Something has to keep an 8 g lithium pouch cell from rattling in a toy that flips and crashes. The cell's underside, 27 × 20 mm, lies 2.5 mm above the inner face of the battery door. On that face, two ribs 1.7 mm high stand 14.8 mm apart, and a step closes the space between them 9 mm behind the cell's middle. The piece stays on the door when it opens, must not mark the foil, and has to give way if the cell swells by half a millimetre. Make 200,000 a year.

A soft block fills the gap and takes up tolerance without a hard point against the pouch. Foam 3.5 mm thick is squeezed to 2.5 mm when the door shuts, about 29%, so it always presses the cell upward. It can still yield further if the cell swells.

The 14 × 16 mm outline leaves 0.4 mm to each rib and 1 mm to the step when centred between the ribs. It spreads the force over 2.2 cm² of foil. Corners of 2 mm radius are less likely to peel than square ones.

Self-adhesive strip cut on a steel-rule die needs no glue at assembly, and the constant thickness comes from the strip.

The model, in CadQuery:

```python
"""Battery pad."""

import cadquery as cq

FOAM_SIZE, FOAM_ROUND = (14, 16, 3.5), 2

result = (
    cq.Workplane("XY")
    .box(*FOAM_SIZE, centered=(True, True, False))
    .edges("|Z")
    .fillet(FOAM_ROUND)
)
```
